- Supports the pin of a boom cylinder inside a welded knuckle, one part each side of the cylinder's eye.
- Datum: the pin's centre; x forward, y up, z from the knuckle's middle plane.
- Cylinder load 238 kN, 309 kN at peak, half to each side.
- The eye fills z = ±35.
- A boss of 84 mm diameter round the pin runs from z = 37 to 124. A side plate already holds it at z = 88 to 108.
- A cross web has its rear face at x = 43 and rises from y = 68 to 292.
- A floor plate lies at y = 43 to 68, and its rear edge is at x = 37.
- Everything nearby is weldable steel plate.
- The shop needs 24 a year.

The pin's load enters the boss at its inner end, beside the eye, but the side plate grips it some 60 mm further out. On its own the boss would lever that plate sideways. This rib holds the boss at z = 37 to 57, right next to the eye, and takes the load into the web and floor.

It is 20 mm S355, laser cut, with no bend. If one rib took a whole side's peak, the boss would press on it with 154,000 / (84 × 20) = 92 MPa. The 84.4 mm hole slips over the boss for welding, with at least 14 mm of metal left round it.

The upper edge is stepped to fit round the floor plate's rear edge. It runs 86 mm along the plate's underside and 95 mm up the web, which gives two weld lines at right angles.

The part in build123d (millimetres):

```python
"""Fold eye rib.

The origin is the knuckle's hinge on the boom before it, so the brief's datum, the cylinder pin's centre, is at (185, -315).
z = 0 to 20 here is z = 37 to 57 in the brief.
"""

import math
from build123d import *

WELD_PLAY = 0.4  # a cut hole over the boss that is welded into it
BOSS_D = {30: 56, 40: 68, 50: 84, 60: 100}  # bosses and hubs, by their pin
CUT = Mode.SUBTRACT
FOLD_EYE = (185, -315)
FORK_T = 20
HINGE_IN = 112
HINGE_T = 25
BREAK_AT = (340, -135)


def polar(point, radius, angle):
    return (point[0] + radius * math.cos(math.radians(angle)), point[1] + radius * math.sin(math.radians(angle)))


def heading(a, b):
    return math.degrees(math.atan2(b[1] - a[1], b[0] - a[0]))


def anticlockwise(points):
    area = sum(a[0] * b[1] - b[0] * a[1] for a, b in zip(points, [*points[1:], points[0]]))
    return list(points) if area >= 0 else list(reversed(points))


def contour(points):
    """A face drawn round corners (x, y) and circles (x, y, r); a negative r is a hollow."""
    points = [(*p, 0)[:3] for p in anticlockwise(points)]
    pairs = list(zip(points, [*points[1:], points[0]]))
    normals = [heading(a, b) - math.degrees(math.acos((a[2] - b[2]) / math.dist(a[:2], b[:2]))) for a, b in pairs]
    edges = []
    for k, (a, b) in enumerate(pairs):
        sweep = (normals[k] - normals[k - 1]) % 360 - 360 * (a[2] < 0)
        if a[2]:
            edges.append(Edge.make_three_point_arc(*(polar(a, a[2], normals[k - 1] + sweep * f) for f in (0, 0.5, 1))))
        edges.append(Edge.make_line(polar(a, a[2], normals[k]), polar(b, b[2], normals[k])))
    return Face(Wire(edges))


def plate(outline, thickness, on=Plane.XY, mode=Mode.ADD):
    extrude(on * contour(outline), thickness, dir=on.z_dir, mode=mode)


def disc(diameter, start, end, *centres, on=Plane.XY, mode=Mode.ADD):
    with Locations(*(on.location * Pos(*c[:2], (start + end) / 2) for c in centres or [(0, 0)])):
        Cylinder(diameter / 2, abs(end - start), mode=mode)


def holes(diameter, *centres, on=Plane.XY, depth=120):
    disc(diameter, -depth, depth, *centres, on=on, mode=CUT)


def seat(size):
    """The cut hole that takes a boss or hub."""
    return BOSS_D[size] + WELD_PLAY


HINGE_OUT = HINGE_IN + HINGE_T

with BuildPart() as part:
    web, low = BREAK_AT[0] - 112, BREAK_AT[1] - HINGE_OUT  # backs the fold cylinder's pin beside the eye
    plate([(*FOLD_EYE, 62), (web + 80, low), (web - 6, low), (web - 6, low + HINGE_T), (web, low + HINGE_T), (web, low + 120)], FORK_T)
    holes(seat(50), FOLD_EYE)

result = part.part
```
